This plate is the datum of an indoor assembly cell with a 10 kN press, on a 1,600×1,000 frame; 20 a year. From its centre, x lengthwise, it takes: pedestal, M8 on a 184 square about (305,267), 8 mm dowels at (213,267) and (397,267); press columns, 22 mm spigots on 160×380 about (-118,-220), each held by an M16 screw from below through its bore, M6 for their anvil 28 either side; rails, nine M5 at 60 pitch about (-32,-270) and (-32,-170), 6 mm dowels at (-222,-257) and (158,-257); shuttle cylinder, M5 on 406×24 about (-7,-95); its stop, M6 at (-184,-130) and (-166,-130); feeder, 6 mm dowels at (-358.5,-317) and (-358.5,86), M6 20 either side; conveyor, M6 at (538,±390) and (538,±410); pallet stops, M5 ±(12.75,12.75) from (558,-120) and (558,-200); sensor, M8 at (-118,-30). Frame screws, M8, come from below at x ±722, -237.4 and 97.4, y 0 and ±250; cables rise at (-500,-60), (-160,16) and (205,425), the conveyor's at (524,-70), the shuttle cylinder's at (-210,-60) and (196,-60). An M4 earth screw enters from below at (500,330).

One steel plate holds every unit in place, so nothing has to be aligned across separate bases. It is 1,580 x 980, which keeps its edge 10 mm inside the frame all round.

The press sets the thickness. The anvil pushes down midway between columns 380 apart. Taking a strip only 240 wide, less the anvil's two holes, 10 kN gives about 72 MPa and a bow of 0.4 mm at 18.6 thick. At 12 mm the bow would be 3.7 times as large.

The blank is laser-cut from 19.05 S235, and both faces are ground, since rails and columns stand straight on it. Holes are then drilled, tapped and reamed in a jig. Dowels and spigots get reamed bores with lead-ins, so the units return to their places after service.

The frame screws enter blind threads 12 deep, which leaves the working face unbroken. Cable openings are 44 mm where bundles rise, with smaller ones elsewhere. All of them stand clear of the frame's rails: the front one reaches in to y -449.2, and no cable could pass through an opening over it. Outer edges are broken by 0.4 for the operator's hands.

CAD program (CadQuery, mm):

```python
"""Top plate."""

import cadquery as cq

LEAD_IN = 0.5  # chamfer on seats, spigots and shaft ends
EDGE_BREAK = 0.4  # chamfer on cut edges that a hand meets


def grid(dx, dy, x=0, y=0):
    """The corners of a rectangle about (x, y); two points if a side is 0."""
    return sorted({(x + i * dx / 2, y + j * dy / 2) for i in (-1, 1) for j in (-1, 1)})


def shifted(points, x=0, y=0):
    return [(u + x, v + y) for u, v in points]


FRAME_L = 1600
TUBE = 50.8
PLATE_L = 1580
PLATE_W = 980
PLATE_T = 18.6
POST_X = (FRAME_L - TUBE) / 2
BRACE_X = (-290, 150)  # on either side of the press
PAD_SHIFT, PAD_HOLES = 25.6, [(-27, y) for y in (-250, 0, 250)]  # the cross pads stand out inward, for screws from below
CROSS_PADS = [(-POST_X, 180), (BRACE_X[0], 180), (BRACE_X[1], 0), (POST_X, 0)]  # tube's x, turn
PLATE_SCREWS = [(x + (u - PAD_SHIFT) * (-1 if turn else 1), v) for x, turn in CROSS_PADS for u, v in PAD_HOLES]
LINE_Y = -220
RAM_X = -118
COLUMNS = grid(160, 380)
COLUMN_FOOT = (22, 8)
SENSOR_AT = (RAM_X, -30)
RAIL_Y = (-50, 50)
RAIL_X = -32
RAIL_SCREWS = [(60 * k, 0) for k in range(-4, 5)]
RAIL_W = 20
DOWEL_D = 6
RAIL_PINS = grid(380, 0, RAIL_X, LINE_Y + RAIL_Y[0] + (RAIL_W + DOWEL_D) / 2)  # the front rail is pushed against them
SHUTTLE_STROKE = 200
ANVIL_SCREWS = grid(56, 0)
RODLESS_X = -7
RODLESS_Y = 125
RODLESS_L = 430
RODLESS_CAP = 24
SLIDER_X = 118
RODLESS_SCREWS = grid(RODLESS_L - RODLESS_CAP, 24)
DOG_W = 62
BUFFER_X = SLIDER_X - DOG_W / 2 - SHUTTLE_STROKE
BUFFER_Y = 90
BUFFER_BACK = 24
BUFFER_SCREWS = grid(18, 0, -38)
LEG_X = (-402, -315)
LEG_Y = (-317, 86)
LEG_BAR_SCREWS = grid(40, 0)
LEG_MID = sum(LEG_X) / 2
CONVEYOR_X = 538
TIE_Y = (-735, -400, 400, 890)
TIE_SCREWS = grid(0, 20)
STOPPER_AT = (CONVEYOR_X + 20, -120)
STOPPER_SCREWS = grid(25.5, 25.5)[::3]
INDEX_AT = (STOPPER_AT[0], -200)
FEEDER_HOLE, PRESS_HOLE, ROBOT_HOLE, CONVEYOR_HOLE = (-500, -60), (-160, 16), (205, 425), (CONVEYOR_X - 14, -70)
RODLESS_HOLES = grid(RODLESS_L - RODLESS_CAP, 0, RODLESS_X, LINE_Y + RODLESS_Y + 35)
CABLE_HOLES = {44: [FEEDER_HOLE, PRESS_HOLE, ROBOT_HOLE], 28: [(-178, 186), (-98, 186), (62, 186), CONVEYOR_HOLE], 20: [(-18, 186)], 16: [(225, -3), (226, LINE_Y)], 14: RODLESS_HOLES}
PLATE_EARTH = (500, 330)  # an M4 stud on the underside
SPARE_HOLES = [(233, 20), (233, -26), (235, 69), (235, -78), (218, -402), *grid(34, 0, 16, -468), *grid(22, 22, -106, -411)]  # M5
ROBOT_X = 305
PEDESTAL_Y = 267
PEDESTAL_SCREWS = grid(184, 184)
PEDESTAL_DOWELS = grid(184, 0)


def make_top_plate():
    plate = (
        cq.Workplane("XY")
        .rect(PLATE_L, PLATE_W)
        .extrude(-PLATE_T)
        .edges("|Z")
        .fillet(3)
        .faces("|Z")
        .edges()
        .chamfer(EDGE_BREAK)
    )
    for d, at in CABLE_HOLES.items():
        if d > 15:
            plate = plate.pushPoints(at).cskHole(d, d + 2 * EDGE_BREAK, 90)
        else:
            plate = plate.pushPoints(at).hole(d)

    # H7 bores with a lead-in
    plate = (
        plate.pushPoints(shifted(COLUMNS, RAM_X, LINE_Y))
        .cskHole(COLUMN_FOOT[0], COLUMN_FOOT[0] + 2 * LEAD_IN, 90)
        .pushPoints(RAIL_PINS + [(LEG_MID, y) for y in LEG_Y])
        .cskHole(DOWEL_D, DOWEL_D + 2 * LEAD_IN, 90)
        .pushPoints(shifted(PEDESTAL_DOWELS, ROBOT_X, PEDESTAL_Y))
        .cskHole(8, 8 + 2 * LEAD_IN, 90)
    )

    # blind holes in the underside
    underside = cq.Workplane("XY", origin=(0, 0, -PLATE_T))
    plate = plate.cut(underside.pushPoints(PLATE_SCREWS).circle(8 / 2).extrude(12))
    plate = plate.cut(underside.pushPoints([PLATE_EARTH]).circle(4 / 2).extrude(10))

    # screw holes
    return (
        plate.pushPoints(shifted(PEDESTAL_SCREWS, ROBOT_X, PEDESTAL_Y) + [SENSOR_AT])
        .hole(8)
        .pushPoints(shifted(ANVIL_SCREWS, RAM_X, LINE_Y) + shifted(BUFFER_SCREWS, BUFFER_X - BUFFER_BACK, LINE_Y + BUFFER_Y))
        .hole(6)
        .pushPoints([hole for y in LEG_Y for hole in shifted(LEG_BAR_SCREWS, LEG_MID, y)] + [hole for y in TIE_Y[1:3] for hole in shifted(TIE_SCREWS, CONVEYOR_X, y)])
        .hole(6)
        .pushPoints([hole for y in RAIL_Y for hole in shifted(RAIL_SCREWS, RAIL_X, LINE_Y + y)] + SPARE_HOLES)
        .hole(5)
        .pushPoints(shifted(RODLESS_SCREWS, RODLESS_X, LINE_Y + RODLESS_Y) + shifted(STOPPER_SCREWS, *STOPPER_AT) + shifted(STOPPER_SCREWS, *INDEX_AT))
        .hole(5)
    )


result = make_top_plate()
```
